The front of a toy robot has a window at the belly, closed by a plate that carries the customer's printed emblem.

- The window is symmetrical: 43.2 mm wide at the top, 37.6 mm at the bottom and 26.3 mm high. Its corners have radii of 3 mm above and 12 mm below.
- The ABS wall round it is 1.4 mm thick, rounded across and slightly waisted; it falls back 2.5 to 4.5 mm from the middle to the window's sides. A belt, raised 0.7 mm on this wall, runs into the window's two lower corners.
- The plate is fitted from inside, before the body is closed.
- It should read as a raised panel, with at least 25 mm of clear width for the print.
- A child's 90 N pull must not bring it out, and it must stay in place when pressed with a thumb.
- Production is 200,000 a year.

Because it goes in from behind, the plate can be larger than its window. A flange laps 1.3 mm behind the wall all round, so a pull presses it against the shell and doesn't rely on cement. Cement on the flange takes a push from outside, in a 0.04 mm gap.

ABS matches the shell and cements well to it; the double curve comes free from an injection mould. The raised part clears the window by 0.12 mm and stands 0.7 mm proud of the wall; only at the two lower corners is it level with the belt. Solid down to the flange it would be over 3 mm thick and would sink under the print, so it is hollowed from behind to a wall of 1.4 mm.

Two upright slots, 2 by 11.5 mm, decorate the sides. They stand 15.8 mm from the middle, which leaves 29.6 mm between them for the emblem.

CAD program (CadQuery, mm):

```python
"""Belly plate, in its place in the robot: z = 0 is the floor, x = 0 the middle, and the front faces -y. The window's lower edge lies at z = 89.7."""

import math
import cadquery as cq

WALL = 1.4
GLUE = 0.04
RELIEF = 0.7
TORSO = [(52.3, 9, 8), (54.5, 16, 15), (58, 23.5, 22), (64, 31, 27.5), (72, 37, 31.5), (84, 40, 33),
         (94, 39.3, 32.5), (102, 36.3, 32), (111, 35.2, 31.3), (120, 37.3, 31), (128, 40, 30.3),
         (138, 40.2, 28), (145, 39.8, 24), (149, 38, 21), (151.5, 29, 18), (153.5, 19, 15)]
FULLNESS = 2.35
BELLY = [(21.6, 116, 3), (18.8, 89.7, 12)]
BELLY_SLOT = (15.8, 103.7, 2, 11.5)


def running(steps):
    """The running total of the steps, from 0."""
    run = [0]
    for step in steps:
        run.append(run[-1] + step)
    return run


def even(rows, count):
    """Rows at even steps, on curves that pass through the given ones and never overshoot them."""
    steps = [math.hypot(b[0] - a[0], max(abs(v - u) for u, v in zip(a[1:4], b[1:4]))) for a, b in zip(rows, rows[1:])]
    rates = [[(v - u) / h for u, v in zip(a, b)] for a, b, h in zip(rows, rows[1:], steps)]
    slopes = [rates[0], *([2 * p * q / (p + q) if p * q > 0 else 0 for p, q in zip(a, b)] for a, b in zip(rates, rates[1:])), rates[-1]]
    run, out = running(steps), []
    for i in range(count):
        s = i * run[-1] / (count - 1)
        k = min(sum(r <= s for r in run), len(steps)) - 1
        t, h = (s - run[k]) / steps[k], steps[k]
        out.append([(1 + 2 * t) * (1 - t) ** 2 * a + t * (1 - t) ** 2 * h * p + t * t * (3 - 2 * t) * b + t * t * (t - 1) * h * q
                    for a, b, p, q in zip(rows[k], rows[k + 1], slopes[k], slopes[k + 1])])
    return out


def read_off(curve, t):
    k = min(max(sum(place < t for place, _ in curve), 1), len(curve) - 1)
    (t0, v0), (t1, v1) = curve[k - 1], curve[k]
    return v0 + (v1 - v0) * (t - t0) / (t1 - t0)


def grown(rows, by):
    """The rows of a body whose surface lies so much further out."""
    fine = even(rows, 120)
    near = [(fine[max(k - 1, 0)], fine[min(k + 1, len(fine) - 1)]) for k in range(len(fine))]
    curves = []
    for i, out in ((1, -by), (2, by), (3, by), (4, 0)):
        angles = [math.atan2(b[i] - a[i], b[0] - a[0]) for a, b in near]
        curves.append(sorted((row[0] - out * math.sin(a), row[i] + out * math.cos(a)) for row, a in zip(fine, angles)))
    first, last = rows[0][0], rows[-1][0]
    places = [row[0] + by * (2 * (row[0] - first) / (last - first) - 1) for row in fine]
    return [(t, *(read_off(curve, t) for curve in curves)) for t in places]


def arch(low, high, depth, fullness):
    """Evenly spaced points (across, out) on half a section, and one more past each end; its sides lean in by 1.5 degrees."""
    turns = [k * math.pi / 300 for k in range(301)]
    fine = [complex(math.copysign(abs(math.cos(a)) ** (2 / fullness), math.cos(a)) * (high - low) / 2,
                    round(abs(math.sin(a)), 9) ** (2 / fullness) * depth) for a in turns]
    run = running([abs(b - a) for a, b in zip(fine, fine[1:])])
    points = [fine[0]]
    for k in range(1, 14):
        s = run[-1] * k / 14
        i = sum(r <= s for r in run) - 1
        points.append(fine[i] + (fine[i + 1] - fine[i]) * (s - run[i]) / (run[i + 1] - run[i]))
    points.append(fine[-1])
    points = [points[1].conjugate(), *points, points[-2].conjugate()]
    return [((low + high) / 2 + p.real * (1 - 0.052 * p.imag / (high - low)), p.imag) for p in points]


def torso(by):
    """The front half of the torso, with its surface so much further out."""
    rows = [(z, -half, half, front, FULLNESS) for z, half, front in TORSO]
    wires = []
    for z, *section in even(grown(rows, by), 34):
        points = [cq.Vector(u, -w, z) for u, w in arch(*section)]
        wires.append(cq.Wire.assembleEdges([
            cq.Edge.makeSpline(points, parameters=list(range(len(points)))),
            cq.Edge.makeLine(points[-1], points[0]),
        ]))
    return cq.Workplane(obj=cq.Solid.makeLoft(wires))


def window(by):
    """A prism through the belly window, widened all round."""
    (top_x, top_z, top_radius), (low_x, low_z, low_radius) = BELLY
    return (
        cq.Workplane("XZ", origin=(0, -10, 0))
        .polyline([(-top_x, top_z), (-low_x, low_z), (low_x, low_z), (top_x, top_z)])
        .close()
        .offset2D(by, "intersection")
        .extrude(50)
        .edges("|Y").edges("<Z").fillet(low_radius + by)
        .edges("|Y").edges(">Z").fillet(top_radius + by)
    )


# A panel that comes through the window from inside; its flange is cemented behind the wall.
panel = (
    window(-0.12).intersect(torso(RELIEF))
    .union(window(1.3).intersect(torso(-WALL - GLUE)))
    .cut(torso(-WALL - 1.2))
)

x, z, width, height = BELLY_SLOT
slots = (
    cq.Workplane("XZ", origin=(0, -20, 0))
    .pushPoints([(x, z), (-x, z)])
    .rect(width, height)
    .extrude(20)
    .edges("|Y").fillet(0.4)
)

plate = panel.cut(window(-1.4).intersect(torso(-WALL / 2))).cut(slots)

result = plate
```
